This wheel drives a rubber track, or turns it round at the other end, and each turn must move it 560 mm. The track has a pitch of 70 mm, one row of windows 50 mm wide and 39 mm long parted by steel-clipped bars 10 mm thick, and an inner face 2 mm inside its pitch line; its guide lugs leave 60.8 mm between them, centred 20 mm outward from the hub's flange face. That hub has a 55.8 mm spigot and drives through four sleeves, 14 mm in diameter and 25 mm long, on a 76 mm circle. Peak torque is 130 N m and peak pull 1,460 N, in ice, grit and water, and 120 are needed each year.

560 mm a turn at 70 mm pitch makes eight teeth and a pitch radius of 89.1 mm. The track's inner face lies 2 mm further in, so the rim is turned to a radius of 87.0 mm.

HDPE sheds ice, does not rust and stays tough in frost. A disc is turned on both sides, then the teeth are milled; 120 a year would not pay for a mould. If one tooth takes the whole pull 10 mm above the rim, its 40 x 32 mm foot sees about 2 MPa. The teeth taper to 14 mm at the tip, so they enter and leave the windows freely.

The rim is 60 mm wide, which supports the belt beside its windows and still fits between the guide lugs. The 25 mm web matches the sleeves. They press into 13.9 mm holes and load the plastic with only 130,000 / (4 x 38 x 14 x 25) = 2.4 MPa. Eight 28 mm holes lighten the web.

The model, in CadQuery:

```python
"""Track sprocket."""

import math
import cadquery as cq

track_pitch = 70
cord_depth = 2  # from the inner face to the pitch line
sprocket_teeth = 8
sprocket_w = 40  # over the teeth
web_t = 25
rim_w = 60  # the belt lies on the rim each side of the teeth
rim_bore = 156
sprocket_tip_r = 112
tooth_foot = 32
tooth_top = 14
tooth_root_r = 9
tooth_tip_r = 4
sprocket_hole = 28  # lightening holes
sprocket_hole_pcd = 124
hub_d = 56
hub_pcd = 76
hub_bolts = 4
hub_sleeve_d = 14  # the bolts clamp these sleeves, and the sleeves drive the plastic
hub_sleeve_hole = hub_sleeve_d - 0.1
pitch_r = sprocket_teeth * track_pitch / (2 * math.pi)
sprocket_root_r = pitch_r - cord_depth - 0.1

rim_step = (rim_w - sprocket_w) / 2
rim = (
    cq.Workplane("XZ")
    .polyline([
        (hub_d / 2, 0), (rim_bore / 2, 0), (rim_bore / 2, -rim_step), (sprocket_root_r, -rim_step),
        (sprocket_root_r, sprocket_w + rim_step), (rim_bore / 2, sprocket_w + rim_step),
        (rim_bore / 2, web_t), (hub_d / 2, web_t),
    ])
    .close()
    .revolve(360, (0, 0), (0, 1))
    .edges(cq.selectors.RadiusNthSelector(0)).chamfer(0.5)
    .edges(cq.selectors.RadiusNthSelector(-1)).chamfer(1)
)


def upright_edges_at(r):
    """Picks the edges along z that stand within 1 mm of a radius."""
    return lambda e: abs(math.hypot(e.Center().x, e.Center().y) - r) < 1


foot = math.sqrt(sprocket_root_r ** 2 - (tooth_foot / 2) ** 2)
inside = 4  # the flanks run on into the rim
spread = inside * (tooth_foot - tooth_top) / 2 / (sprocket_tip_r - foot)
tooth = (
    cq.Workplane("XY")
    .polyline([
        (foot - inside, -tooth_foot / 2 - spread), (sprocket_tip_r, -tooth_top / 2),
        (sprocket_tip_r, tooth_top / 2), (foot - inside, tooth_foot / 2 + spread),
    ])
    .close()
    .extrude(sprocket_w)
)

teeth = cq.Workplane("XY").circle(sprocket_root_r).circle(rim_bore / 2).extrude(sprocket_w)
for i in range(sprocket_teeth):
    teeth = teeth.union(tooth.rotate((0, 0, 0), (0, 0, 1), i * 360 / sprocket_teeth))
teeth = teeth.edges("|Z").filter(upright_edges_at(sprocket_tip_r)).fillet(tooth_tip_r)
teeth = teeth.edges("|Z").filter(upright_edges_at(sprocket_root_r)).fillet(tooth_root_r)

web_top = cq.Workplane("XY", origin=(0, 0, web_t))
result = (
    teeth.union(rim)
    .copyWorkplane(web_top)
    .polarArray(hub_pcd / 2, 180 / hub_bolts, 360, hub_bolts)
    .hole(hub_sleeve_hole)
    .copyWorkplane(web_top)
    .polarArray(sprocket_hole_pcd / 2, 0, 360, sprocket_teeth)
    .hole(sprocket_hole)
)
```
